- Keeps thick mud on a rover's free rear tyre from being carried round between tyre and hull.
- Datum: the wheel's axle. The tyre is 400 mm across and 100 wide. Its inner side runs 20 mm from the hull wall, and 12 mm in from that side its radius is 188.
- The wall is 3 mm aluminium 5052, upright, and may be cut, but the hull behind it must stay watertight.
- The face towards the tyre lies 212 mm from the axle, square to a radius that points forward and 37° up.
- Load: 120 N from a jammed lump, in any direction at the free edge.
- Wet, gritty sewage. Four a year, for left and right.

A flat plate is enough: 4 mm 5052, laser cut, with no bend. It is symmetrical, so one blank serves both sides.

It stands 32 mm out from the wall and so covers the inner 12 mm of the tyre. At that edge the gap to the rubber is 24 mm, so it knocks off thick lumps and does not wipe the tread. The root is 96 mm long and the free edge about 80, with 6 mm corners that shed rags.

The worst load is 120 N square to the plate: 120 × 32 / (96 × 4² / 6) = 15 MPa at the root, low even for metal softened by welding. A tab 30 long and 3 deep fills a slot in the wall. It sets place and angle before the plate is welded. The weld runs unbroken round the whole root, so that it also seals the slot.

The part in build123d (millimetres):

```python
"""Scraper. Strips mud from the rear tyre's inner shoulder.

The origin is the middle of the root, on the wall's outer face and 212 from the axle; y points away from the wall, z away from the axle.
"""

from build123d import *

UP = (Align.CENTER, Align.CENTER, Align.MIN)
SHEET_T = 3
PLATE_T = 4
TAB_L = 30
SCRAPER_L = 96
SCRAPER_W = 32


def outline(points, plane=Plane.XY):
    """A polygon on a plane; a third number rounds that corner."""
    with BuildSketch(plane) as shape:
        Polygon(*[p[:2] for p in points], align=None)
        for x, y, radius in (p for p in points if len(p) == 3):
            fillet(shape.vertices().sort_by_distance((x, y, 0))[0], radius)
    return shape.sketch


with BuildPart() as scraper:
    half = SCRAPER_L / 2
    extrude(outline([(-half, 0), (half, 0), (half - 8, SCRAPER_W, 6), (8 - half, SCRAPER_W, 6)]), amount=PLATE_T)
    Box(TAB_L, 2 * SHEET_T, PLATE_T, align=UP)

result = scraper.part
```
